We need the gear that drives the output wheel of a micro servo, 200,000 a year. It runs greased on a ground 1.5 mm pin at up to 240 rpm.

Measure from its underside, on the axis, z up:

- Driver: 10-tooth pinion, module 0.2, shift +0.4, 4.5 mm away, z −0.25 to 1.8. Reduction 3.5:1, 67 N at the teeth at stall.
- Output wheel: 23 teeth, module 0.3, shift −0.4, 4.95 mm away on the opposite side, z 2.05 to 5.05, taking 136 N at stall.
- The output's 2.4 mm stem runs down from that wheel, past this gear.
- Another gear's end lies at z −0.05, and a fixed face at z 5.2.
- The case leaves a 7.5 mm round beside the driver and a 4 mm round beside the output wheel.

All teeth have a 20° pressure angle.

Both ends of this gear are heavily loaded for their size, so it is case-hardened 16MnCr5. Metal injection moulding makes the two sets of teeth in one piece, with the pinion starting directly on the wheel's face.

The wheel has 35 teeth and a 7.24 mm tip, which passes the output's stem with 4.95 − 3.62 − 1.2 = 0.13 mm to spare. Its face is 1.8 mm: 67 / (1.8 × 0.2) = 186 MPa before the form factor.

The 4.95 mm centre distance gives a 10-tooth pinion. Shifted out, it has a 2.49 mm root and 0.48 mm of wall over the 1.53 mm bore. Its tips are trimmed slightly to 3.81 mm, for a wider land. At 3.25 mm long it spans the output wheel's whole face.

A 0.1 mm collar takes the thrust at the top. The gear is 5.15 mm high, with 0.05 mm free at each end.

The part in build123d (millimetres):

```python
"""Fourth gear."""

import math
from build123d import *

FINE_LEAD = 0.15
STAGES = [(0.2, 9, 35, 0.5), (0.2, 10, 35, 0.5), (0.2, 12, 33, 0.8), (0.2, 10, 35, 1.8), (0.3, 10, 23, 3.0)]
PRESSURE_ANGLE, SHIFT, TOPPING = 20, 0.4, 0.05  # in modules: pinions are shifted out and topped for a wider tip land, wheels shifted in
BACKLASH = [0.04, 0.04, 0.035, 0.02, 0.03]
CENTRES = [module * (pinion + wheel) / 2 for module, pinion, wheel, _ in STAGES]
OUTPUT_X = -6.6
PIN_A_X = OUTPUT_X + CENTRES[4]
PIN_B_X = PIN_A_X + CENTRES[3]
MOTOR_X = PIN_B_X + CENTRES[0]
PIN_A_D = 1.5
PIN_B_D = 1.0
PIN_PLAY = 0.03  # of the gears' bores, which are hardened at size, on the ground pins
WHEEL_GAP, COLLAR_H = 0.25, 0.1
END_FLOAT = 0.15  # of each stack of two gears
END_PLAY = END_FLOAT / 3  # at each thrust face of a stack
DECK_Z, PAD_H = -0.8, 0.05  # the body's gear deck
WHEEL_Z = [DECK_Z + PAD_H + END_PLAY + WHEEL_GAP * k + sum(stage[3] for stage in STAGES[:k]) for k in range(4)]
GEAR_X = [PIN_B_X, PIN_A_X, PIN_B_X, PIN_A_X]
SPINDLE_X = [MOTOR_X, *GEAR_X, OUTPUT_X]
GEAR_PIN = [PIN_B_D, PIN_A_D, PIN_B_D, PIN_A_D]
PIN_B_BOSS_Z = WHEEL_Z[3] + STAGES[3][3] + COLLAR_H + END_PLAY
OUTPUT_Z = WHEEL_Z[3] + STAGES[3][3] + WHEEL_GAP  # underside of the output wheel
PIN_A_BOSS_Z = OUTPUT_Z + STAGES[4][3] + COLLAR_H + END_PLAY
GEAR_TOP = [WHEEL_Z[2], WHEEL_Z[3], PIN_B_BOSS_Z, PIN_A_BOSS_Z]
UP = (Align.CENTER, Align.CENTER, Align.MIN)


def polar(radius, angle):
    return radius * math.cos(angle), radius * math.sin(angle)


def tip_diameter(module, teeth, shift):
    return module * (teeth + 2 + 2 * shift)


def root_diameter(module, teeth, shift):
    return module * (teeth - 2.5 + 2 * shift)


def gear_outline(module, teeth, shift, thinning=0.0, topping=0.0, phase=0.0, full_round=False):
    """Involute teeth with round roots; a full round is tangent to both flanks. At phase 0 a tooth points along +x."""
    alpha = math.radians(PRESSURE_ANGLE)
    base = module * teeth / 2 * math.cos(alpha)
    tip, root = tip_diameter(module, teeth, shift - topping) / 2, root_diameter(module, teeth, shift) / 2

    def half(radius):
        roll = math.acos(min(1, base / radius))
        return (math.pi / 2 + 2 * shift * math.tan(alpha) - thinning / module) / teeth + math.tan(alpha) - alpha - math.tan(roll) + roll

    gap = math.pi / teeth - half(base)
    foot = root * math.cos(gap) / (1 - math.sin(gap)) if full_round else root + 0.25 * module
    start = max(base, foot)
    radii = [start + (tip - start) * k / 4 for k in range(5)]
    pitch = 2 * math.pi / teeth
    with BuildSketch(mode=Mode.PRIVATE) as outline:
        with BuildLine():
            for k in range(teeth):
                middle = (k + phase) * pitch
                for side in (-1, 1):
                    Spline([polar(r, middle + side * half(r)) for r in radii])
                    if foot < base:
                        Line(polar(foot, middle + side * half(base)), polar(base, middle + side * half(base)))
                ThreePointArc(polar(tip, middle - half(tip)), polar(tip, middle), polar(tip, middle + half(tip)))
                ThreePointArc(polar(foot, middle + half(start)), polar(root, middle + pitch / 2), polar(foot, middle + pitch - half(start)))
        make_face()
    return outline.sketch


def wheel_outline(stage):
    module, _, teeth, _ = STAGES[stage]
    return gear_outline(module, teeth, -SHIFT, thinning=BACKLASH[stage], full_round=True)


def pinion_outline(stage):
    """In mesh with the stage's wheel, which has a tooth along +x."""
    module, teeth, wheel, _ = STAGES[stage]
    on_the_far_side = wheel if SPINDLE_X[stage + 1] > SPINDLE_X[stage] else teeth
    return gear_outline(module, teeth, SHIFT, topping=TOPPING, phase=0 if on_the_far_side % 2 else 0.5)


def at_level(sketch, z):
    return sketch.moved(Pos(0, 0, z))


k = 3

height = GEAR_TOP[k] - END_PLAY - WHEEL_Z[k]
module, teeth, _, _ = STAGES[k + 1]
bore = (GEAR_PIN[k] + PIN_PLAY) / 2
with BuildPart() as gear:
    extrude(wheel_outline(k), STAGES[k][3])
    extrude(at_level(pinion_outline(k + 1), STAGES[k][3]), height - COLLAR_H - STAGES[k][3])
    Cylinder(root_diameter(module, teeth, SHIFT) / 2 - 0.02, height, align=UP)
    Hole(bore)
    Cone(bore + FINE_LEAD, bore, FINE_LEAD, align=UP, mode=Mode.SUBTRACT)

result = gear.part
```
